Needed: the fixed half of a drone arm's folding hinge, 720 a year. It sits on the end of a level tube, 30 mm outside and 28 inside, which stops 10 mm short of the hinge plane. The tube has a 3.1 mm hole in its side, 15 from the end, to set its angle. Another collar on the tube starts 75 behind the hinge plane.

The moving half turns 90 degrees on an upright 6 mm pin in the hinge plane, 26 to one side of the tube's axis. Its knuckle is 23.8 high, centred, with a radius of 8. Polymer bushes 6 by 8 by 8 are available. On the other side, 30 from the axis, an M5 eye bolt (eye 12 by 6, on a 5 mm pin) swings in to draw the halves shut. An M6 index plunger must catch the moving knuckle, open and folded.

Rotor thrust puts 32 N m across the pin, upward. A 7 mm cable and a 2 mm one pass through the middle. Rain and grit.

Thrust must reach the tube through the pin alone, so I spread the bearings as far as the flange allows. Two cheeks, each 8 high, hold the bushes with 32 mm between centres. 32 N m then makes 1 kN on each, or 21 MPa on a 6 by 8 bush.

The part is milled from 6061, since it joins close bores in three directions. The flange is 16 thick. Between the cheeks a pocket 8.2 deep takes the moving knuckle, and its floor stops it just past 90 degrees. The plunger's thread opens into this pocket, pointing at the pin.

The face is relieved by 0.2 from the pivot to 10 mm past the tube's axis. The halves therefore meet only on the lock's side, where the bolt pulls. Its eye sits in a slot 6.5 wide.

Behind is a socket 45 deep, bored 30.1, with a 1.5 slit, two M3 clamp screws and a pressed 3 mm pin for the tube's hole. The cables get a 22 mm bore with a chamfered mouth.

The part in build123d (millimetres):

```python
"""Hinge fork."""

import math
from build123d import *

X, Y, Z = Vector(1, 0, 0), Vector(0, 1, 0), Vector(0, 0, 1)
CUT = Mode.SUBTRACT
CLEAR = {2: 2.4, 3: 3.4, 4: 4.5, 5: 5.5}
LEAD_IN = 0.5
TUBE_BORE = 30.1
WIRE_BORE = 22
SOCKET_D, SOCKET_L = 35, 45
KEEL_HALF, KEEL_DEPTH, KEEL_L, KEEL_FLAT = 6, 7.5, 20, 18
CLAMP_OFFSET, CLAMP_SEAT, CLAMP_PITCH, CLAMP_SPOT = 3, 5.5, 10, 6.2
SLIT, SAW_D, SAW_OFFSET, SLIT_L = 1.5, 40, 14.5, 17
PIN_D = 3
PIN_X = 15
PRESS = 0.02
FLANGE_D, FORK_T, TONGUE_T, HINGE_FLOOR = 40, 16, 12, 10
PIVOT_Y = 26
PIVOT_D = 6
KNUCKLE = 8
CHEEK, KNUCKLE_PLAY, KNUCKLE_GAP, RELIEF_Y, RELIEF_R = 8, 0.1, 0.2, 14.5, 3.2
RELIEF_DEPTH = KNUCKLE + KNUCKLE_GAP
BUSH_D = 8
LAND_Y, FACE_RELIEF, WIRE_CHAMFER = 10, 0.2, 1  # the halves meet only beyond LAND_Y, far from the pivot
LOCK_Y, LOCK_LUG, LOCK_D, LOCK_SLOT = 30, 7, 5, 6.5  # a swing bolt draws the hinge shut
EYE = (12, 6)
EYE_X = -FORK_T / 2
LOCK_SEAT = (10.5, 1.5)
LATCH_THREAD = 6
LATCH_HOLE = 4.2
LATCH_STROKE = 4


def sin(degrees):
    return math.sin(math.radians(degrees))


def cos(degrees):
    return math.cos(math.radians(degrees))


def facing(point, way):
    """A place at the point whose z points the given way."""
    return Plane(point, z_dir=way).location


def rod(point, way, d, length, mode=Mode.ADD):
    """A round boss or bore in the piece being built."""
    add(Solid.make_cylinder(d / 2, length, Plane(point, z_dir=way)), mode=mode)


def lathed(*profile):
    """The solid of revolution about z of an outline of (radius, z)."""
    with BuildPart() as part:
        with BuildSketch(Plane.XZ):
            Polygon(*profile, align=None)
        revolve(axis=Axis.Z)
    return part.part


def seat(depth):
    """The bore for an arm tube with its lead-in, from z = 0 downward."""
    r = TUBE_BORE / 2
    return lathed((0, 0), (r + LEAD_IN, 0), (r, -LEAD_IN), (r, -depth), (0, -depth))


def rounded(points, radius):
    with BuildSketch() as outline:
        Polygon(*points, align=None)
        fillet(outline.vertices(), radius)
    face = outline.face()
    return face if face.normal_at().Z > 0 else -face


def mirrored(half):
    return [*half, *[(-x, y) for x, y in reversed(half)]]


def window(x0, x1, y0, y1, radius=8):
    return rounded([(x0, y0), (x1, y0), (x1, y1), (x0, y1)], radius)


def drawn_out(d, *lugs):
    """A circle with tangents out to flat-ended lugs, each (half width, height); the caller lays it on its plane."""
    r = d / 2
    with BuildSketch() as outline:
        Circle(r)
        for half, height in lugs:
            touch = math.atan2(abs(height), half) - math.acos(r / math.hypot(half, height))
            points = [(r * math.cos(touch), math.copysign(1, height) * r * math.sin(touch)), (half, height)]
            add(Face(Wire.make_polygon(mirrored(points) if height > 0 else mirrored(points)[::-1])))
    return outline.sketch


def socket_outline():
    return Plane.YZ * drawn_out(SOCKET_D, (KEEL_HALF, -SOCKET_D / 2 - KEEL_DEPTH))


def clamp_spots(mouth):
    """Seats of the two clamp screws of a socket whose mouth looks toward -x."""
    return [(mouth + (KEEL_L + side * CLAMP_PITCH) / 2, CLAMP_SEAT, -SOCKET_D / 2 - CLAMP_OFFSET) for side in (-1, 1)]


def clamp_holes(seats):
    """Spot face, clearance on the near side of the slit, thread on the far side."""
    for at in seats:
        rod(at, Y, CLAMP_SPOT, SOCKET_D, CUT)
        rod(at, -Y, CLEAR[3], CLAMP_SEAT, CUT)
        rod(at, -Y, 3, SOCKET_D, CUT)


def make_socket(floor, end):
    """A slit socket for an arm tube, from its mouth toward +x as far as end; the tube stops at floor."""
    mouth = floor - SOCKET_L
    with BuildPart() as part:
        extrude(Pos(mouth) * socket_outline(), end - mouth, dir=X)
        with Locations((mouth + KEEL_L, 0, -KEEL_FLAT)):
            Box(SOCKET_L, SOCKET_D, SOCKET_D, align=(Align.MIN, Align.CENTER, Align.MAX), mode=CUT)
        with Locations(facing((mouth, 0, 0), -X)):
            add(seat(SOCKET_L), mode=CUT)
        with BuildSketch(Plane.XZ):
            with Locations((mouth, -SOCKET_D / 2 - SAW_OFFSET)):
                SlotCenterToCenter(2 * SLIT_L, SAW_D)
        extrude(amount=SLIT / 2, both=True, mode=CUT)
        clamp_holes(clamp_spots(mouth))
        rod((floor - PIN_X, 0, 0), Y, PIN_D - PRESS, SOCKET_D, CUT)
    return part.part


def hinge_sizes(fork):
    """The side of a hinge half on which its pivot lies, and the thickness of its flange."""
    return (-1, FORK_T) if fork else (1, TONGUE_T)


def mating_plane(side):
    """Its x is upright, and its y runs toward the pivot."""
    return Plane((0, 0, 0), x_dir=-side * Z, z_dir=X)


def flange_outline(side):
    with BuildSketch() as outline:
        lean = math.degrees(math.asin((FLANGE_D / 2 - LOCK_LUG) / LOCK_Y))
        add(drawn_out(FLANGE_D, (FLANGE_D / 2, PIVOT_Y + KNUCKLE), (LOCK_LUG * cos(lean), -LOCK_Y - LOCK_LUG * sin(lean))))
        with Locations((0, -LOCK_Y)):
            Circle(LOCK_LUG)
    return mating_plane(side) * outline.sketch


def knuckle_bands(fork):
    """The spans in height that a hinge half's knuckles take, and those that it leaves to the other half."""
    outer = FLANGE_D / 2
    gap = outer - CHEEK
    tongue, past = gap - KNUCKLE_PLAY, outer + 4
    if fork:
        return [(-outer, -gap), (gap, outer)], [(-gap, gap)]
    return [(-tongue, tongue)], [(-past, -tongue), (tongue, past)]


def knuckle_relief(side, z0, z1):
    """Its floor stops the other half's knuckle just past the full fold."""
    return mating_plane(side) * window(z0, z1, RELIEF_Y, PIVOT_Y + KNUCKLE + 5, RELIEF_R)


def lock_slot(fork):
    """For the swing bolt's eye in the fork, and for its shank in the tongue."""
    side, _ = hinge_sizes(fork)
    return mating_plane(side) * window(-LOCK_SLOT / 2, LOCK_SLOT / 2, -LOCK_Y - 2 * LOCK_LUG, (LOCK_SLOT + EYE[0] * fork) / 2 - LOCK_Y, RELIEF_R)


EYE_ROOM = EYE[0] / 2 + 0.3 - EYE_X


def countersink(at, way, d, size=LEAD_IN):
    add(Solid.make_cone(d / 2 + size, d / 2, size, Plane(at, z_dir=way)), mode=CUT)


fork = True

(side, thick), (knuckles, reliefs) = hinge_sizes(fork), knuckle_bands(fork)
pivot, lock = side * PIVOT_Y * Y, -side * LOCK_Y * Y
with BuildPart() as part:
    extrude(flange_outline(side), thick, dir=-X)
    for z0, z1 in knuckles:
        with BuildSketch(Plane.XY.offset(z0)):
            with Locations(pivot):
                Circle(KNUCKLE)
            split(bisect_by=Plane.YZ)
        extrude(amount=z1 - z0)
    for band in reliefs:
        extrude(knuckle_relief(side, *band), RELIEF_DEPTH, dir=-X, mode=CUT)
    extrude(mating_plane(side) * window(-FLANGE_D, FLANGE_D, -LAND_Y, PIVOT_Y - KNUCKLE, 1), FACE_RELIEF, dir=-X, mode=CUT)
    add(make_socket(-HINGE_FLOOR, -thick))
    with Locations(facing((-HINGE_FLOOR - SOCKET_L, 0, 0), -X)):
        add(seat(SOCKET_L), mode=CUT)
    rod((0, 0, 0), -X, WIRE_BORE, HINGE_FLOOR, CUT)
    countersink((0, 0, 0), -X, WIRE_BORE, WIRE_CHAMFER)
    rod(pivot - FLANGE_D * Z, Z, BUSH_D - PRESS if fork else PIVOT_D, 2 * FLANGE_D, CUT)
    countersink(pivot + knuckles[-1][1] * Z, -Z, BUSH_D - PRESS if fork else PIVOT_D)
    countersink(pivot + knuckles[0][0] * Z, Z, BUSH_D - PRESS if fork else PIVOT_D)
    extrude(lock_slot(fork), EYE_ROOM if fork else thick, dir=-X, mode=CUT)
    if fork:
        rod(lock + EYE_X * X - FLANGE_D * Z, Z, LOCK_D - PRESS, 2 * FLANGE_D, CUT)
        rod(pivot - RELIEF_DEPTH * X, -X, LATCH_THREAD, thick, CUT)
    else:
        rod(lock - thick * X, X, *LOCK_SEAT, CUT)
        for way in (X, Y):
            rod(pivot + way * KNUCKLE, -way, LATCH_HOLE, LATCH_STROKE, CUT)

result = part.part
```
